The load face of a skate's turntable has to grip the underside of a machine of up to 10 t. This top layer lies on a hard steel disc, 290 mm in diameter and 12 mm thick, which can be drilled to suit it. From the disc's centre: a pin end up to 25 mm across rises 1 mm above the surface; two slots for load stops, 14 x 40 mm with 3 mm corners, lie 96 mm to each side, their long sides at right angles to the line that joins them, and must stay open; two 8.5 mm holes, 49.5 mm away at right angles to the slots' line, must be covered against grit. The layer may add 2.5 mm of height, besides its gripping points. Oil, swarf and dragging loads are usual. One per skate, 300 a year.

A smooth plate would slip on an oily machine base, and studs milled from the solid would waste most of a thick blank. I take a 2 mm S355 disc, cut by laser, as the carrier for bought hardened pins with round heads, driven through it into the disc below. The skin itself is glued down.

It has 50 holes of 4.4 mm for 4 mm pins, in rows with a 33 mm pitch. The clearance lets all the pins find their holes in the disc. Shared evenly, 98 kN is 2 kN a pin; under a 7 mm head, round its 4.4 mm hole, that presses on the skin with about 85 N/mm².

The rows leave both slots free, and each 8.5 mm hole falls between two pins, under plain sheet. The centre hole is 25.8 mm, to clear the pin end.

The part in CadQuery (millimetres):

```python
"""Studded skin. The studs are solid pins, driven through it into the disc."""

import cadquery as cq

FIT_UP = 0.2
TABLE_D = 290
SKIN_T = 2
SLOT_L, SLOT_W, SLOT_R, SLOT_X, CENTRE_HOLE = 40, 14, 3, 96, 25
STUD_PITCH = 33
STUD_CLEAR = 4.4
STUD_ROWS = {0: 4, 34: 4, 68: 3, 120: 2}  # x of a row: studs to each side of its middle
STUDS = [(x, k * STUD_PITCH) for x in sorted({s * x for x in STUD_ROWS for s in (-1, 1)})
         for k in range(-STUD_ROWS[abs(x)], STUD_ROWS[abs(x)] + 1) if x or k]


def stop_slots():
    """For removable load stops."""
    return (
        cq.Workplane("XY")
        .pushPoints([(-SLOT_X, 0), (SLOT_X, 0)])
        .rect(SLOT_W, SLOT_L)
        .extrude(SKIN_T)
        .edges("|Z")
        .fillet(SLOT_R)
    )


skin = (
    cq.Workplane("XY")
    .circle(TABLE_D / 2)
    .circle(CENTRE_HOLE / 2 + 2 * FIT_UP)
    .pushPoints(STUDS)
    .circle(STUD_CLEAR / 2)
    .extrude(SKIN_T)
    .cut(stop_slots())
)

result = skin
```
